This is the housing of a mains-powered chain opener for roof lights. It holds the drive and hangs on window brackets. Measure x from the left end of the 650 mm unit and z from the underside.

- A 4 mm cap closes each end. Its tongue, 65.4 mm wide and 12.7 mm long, lies in the top.
- The drive slides in lengthwise and must not lift. It is 75.4 mm wide up to z 21.7 and 70.6 mm above, but its setting nut reaches 38.2 mm behind the centre line, and its pads for the chain guide's screws reach 38.2 mm in front.
- M3 screws: from above at x 336 and 460, on pads at z 48.2; from below 12.5 mm from each end, 16 mm apart.
- Front: bracket dovetail 17.5 mm at the mouth, 19.5 at the floor, 2.5 deep, from z 27.
- Front: chain guide 23.2 × 17.2 mm at x 392.8, z 12, with M3 screws 56 mm apart.
- Rear: M3 setting screw, x 253 to 261, z 38.5.
- Chain force 400 N; indoors; earthed through its screws; 10,000 a year.

The dovetail and the hold on the drive run the full length, so one extruded section in 6063-T6 gives both. It is 80 × 50 mm with 1.8 mm walls, sawn to 642 mm between the caps.

Inside, a ledge on each side starts at z 22.2, 0.5 mm above the drive's wide part, and keeps it down. At the front, that ledge is the thickened wall which leaves 1.8 mm of metal behind the groove. At the rear it is a narrow rib, with open space above for the setting nut.

The rest is milled: a 24 × 18 mm window for the chain guide, 4 mm holes for its screws, and a 3.4 mm slot for the setting screw. A notch of 66 × 13 mm at each end takes the cap's tongue with 0.3 mm of play. The case is anodised before milling, so the countersinks stay bare and the screws in them make the earth contact.

CAD program (FreeCAD, mm):

```python
"""Case."""

import math
import FreeCAD as App
import Part
from FreeCAD import Vector

LENGTH, WIDTH, HEIGHT = 650, 80, 50
WALL = 1.8
TOP_R, BOTTOM_R = 4, 2
GROOVE_LOW, GROOVE_HIGH, GROOVE_DEPTH = 27, 44.5, 2.5  # dovetail for the maker's window brackets
GROOVE_UNDERCUT = 1
LEDGE_Z = 22.2  # ribs that keep the inner unit down
NOTCH_LONG, NOTCH_WIDE, NOTCH_R = 13, 66, 1.5
CAP_T = 4
CAP_WALL = 2.5
CAP_WELL_DEPTH = 6
BLOCK_T = 8
BLOCK_SCREWS = 16
BLOCK_X = CAP_WELL_DEPTH + CAP_WALL
FLOOR_SCREWS = [(x, way * BLOCK_SCREWS / 2) for x in (BLOCK_X + BLOCK_T / 2, LENGTH - BLOCK_X - BLOCK_T / 2) for way in (-1, 1)]
BEZEL_SCREWS = 56
WINDOW_LONG = 24
WINDOW_HIGH = 18
WINDOW_R = 2
BEZEL_PASS = 4
INSIDE_Y, INSIDE_TOP = WIDTH / 2 - WALL, HEIGHT - WALL
NECK_Y = INSIDE_Y - GROOVE_DEPTH
SINK_M3, PASS_M3 = 6, 3.6  # countersink and hole for an M3 screw in the case
PITCH = 20
CHAIN_Z = 12
EYE_R = 8
BACK = 11.5
CHAIN_MID = (BACK - EYE_R) / 2  # the middle of the chain's width, from its rivets
SHUT_AT = 5
SHUT_LEAST, SHUT_MOST = 2, 10  # the fitter sets the shut point to the window's seal
SPROCKET_X = 368
SPROCKET_TEETH = 7
TRACK_R = PITCH / 2 / math.sin(math.pi / SPROCKET_TEETH)  # the sprocket's pitch radius, and half the runs' distance
EXIT_X = SPROCKET_X + TRACK_R
BEZEL_X = EXIT_X + CHAIN_MID
TOP_SCREWS = [(-32, 0), (92, 0)]
SETTING_AT = (258, 38.5)
SETTING_PASS = 3.4

YZ = App.Rotation(Vector(1, 1, 1), 120)  # x along y, y along z
XZ = App.Rotation(Vector(1, 0, 0), 90)  # y along z, normal -y


def outline(corners):
    """A face through corners (x, y, radius), anticlockwise."""
    points = [Vector(x, y, 0) for x, y, radius in corners]
    arcs = []
    for i, (x, y, radius) in enumerate(corners):
        corner = points[i]
        back = (points[i - 1] - corner).normalize()
        ahead = (points[(i + 1) % len(points)] - corner).normalize()
        half = back.getAngle(ahead) / 2
        reach = radius / math.tan(half)
        middle = corner + (back + ahead).normalize() * (radius / math.sin(half) - radius)
        arcs.append((corner + back * reach, middle, corner + ahead * reach))
    edges = []
    for i, arc in enumerate(arcs):
        edges.append(Part.Arc(*arc).toShape())
        edges.append(Part.LineSegment(arc[2], arcs[(i + 1) % len(arcs)][0]).toShape())
    return Part.Face(Part.Wire(edges))


def patch(x0, x1, y0, y1, radius):
    """A rectangle by its edges."""
    return outline([(x0, y0, radius), (x1, y0, radius), (x1, y1, radius), (x0, y1, radius)])


def slot(x0, x1, y, d):
    """A slot along x, between the centres of its ends."""
    r = d / 2
    a, b, c, e = Vector(x0, y - r, 0), Vector(x1, y - r, 0), Vector(x1, y + r, 0), Vector(x0, y + r, 0)
    return Part.Face(Part.Wire([
        Part.LineSegment(a, b).toShape(),
        Part.Arc(b, Vector(x1 + r, y, 0), c).toShape(),
        Part.LineSegment(c, e).toShape(),
        Part.Arc(e, Vector(x0 - r, y, 0), a).toShape(),
    ]))


def placed(face, base, rotation):
    """The face moved from XY to its own plane."""
    return face.transformed(App.Placement(base, rotation).toMatrix())


def countersunk(x, y, z, way):
    """A countersunk M3 hole from the surface at z, up or down."""
    axis = Vector(0, 0, way)
    sink = (SINK_M3 - PASS_M3) / 2  # 90 degrees
    at = Vector(x, y, z)
    cone = Part.makeCone(SINK_M3 / 2, PASS_M3 / 2, sink, at, axis)
    return cone.fuse(Part.makeCylinder(PASS_M3 / 2, 2 * WALL - sink, at + axis * sink, axis))


SETTING_RANGE = [SHUT_AT - SHUT_MOST, SHUT_AT - SHUT_LEAST]  # of the switch slide, along x


def groove_corners(radius=0.4):
    """The dovetail in the chain side, as (y, z, radius), from the top down."""
    face, floor = -WIDTH / 2, -WIDTH / 2 + GROOVE_DEPTH
    return [(face, GROOVE_HIGH, radius), (floor, GROOVE_HIGH + GROOVE_UNDERCUT, radius), (floor, GROOVE_LOW - GROOVE_UNDERCUT, radius), (face, GROOVE_LOW, radius)]


CASE_CORNERS = [(-WIDTH / 2, 0, BOTTOM_R), (WIDTH / 2, 0, BOTTOM_R), (WIDTH / 2, HEIGHT, TOP_R), (-WIDTH / 2, HEIGHT, TOP_R)]
CASE_ROOM = [(-INSIDE_Y, WALL, 0.4), (INSIDE_Y, WALL, 0.4), (INSIDE_Y, LEDGE_Z, 0.4), (NECK_Y, LEDGE_Z, 0.6), (NECK_Y, LEDGE_Z + WALL, 0.6),
             (INSIDE_Y, LEDGE_Z + WALL, 0.4), (INSIDE_Y, INSIDE_TOP, 2), (-NECK_Y, INSIDE_TOP, 2), (-NECK_Y, LEDGE_Z, 0.6), (-INSIDE_Y, LEDGE_Z, 0.4)]


def along_case(corners):
    """A section drawn along the case, between the caps."""
    return placed(outline(corners), Vector(CAP_T, 0, 0), YZ).extrude(Vector(LENGTH - 2 * CAP_T, 0, 0))


case = along_case(CASE_CORNERS + groove_corners()).cut(along_case(CASE_ROOM))

cuts = []
for x in (CAP_T, LENGTH - CAP_T):  # notches for the caps' tongues
    notch = patch(x - NOTCH_LONG, x + NOTCH_LONG, -NOTCH_WIDE / 2, NOTCH_WIDE / 2, NOTCH_R)
    notch.translate(Vector(0, 0, INSIDE_TOP - 1))
    cuts.append(notch.extrude(Vector(0, 0, HEIGHT - INSIDE_TOP + 1)))
for x, y in TOP_SCREWS:
    cuts.append(countersunk(SPROCKET_X + x, y, HEIGHT, -1))
for x, y in FLOOR_SCREWS:
    cuts.append(countersunk(x, y, 0, 1))

# the chain's window and the bezel's screws
through = WALL + 0.3
window = patch(BEZEL_X - WINDOW_LONG / 2, BEZEL_X + WINDOW_LONG / 2, CHAIN_Z - WINDOW_HIGH / 2, CHAIN_Z + WINDOW_HIGH / 2, WINDOW_R)
cuts.append(placed(window, Vector(0, -WIDTH / 2 + through, 0), XZ).extrude(Vector(0, -through, 0)))
for way in (-1, 1):
    cuts.append(Part.makeCylinder(BEZEL_PASS / 2, through, Vector(BEZEL_X + way * BEZEL_SCREWS / 2, -WIDTH / 2, CHAIN_Z), Vector(0, 1, 0)))

# the setting screw's slot in the rear wall
setting = slot(*(SETTING_AT[0] + way for way in SETTING_RANGE), SETTING_AT[1], SETTING_PASS)
cuts.append(placed(setting, Vector(0, WIDTH / 2, 0), XZ).extrude(Vector(0, -through, 0)))

for tool in cuts:
    case = case.cut(tool)

result = case.removeSplitter()
Part.show(result)
```
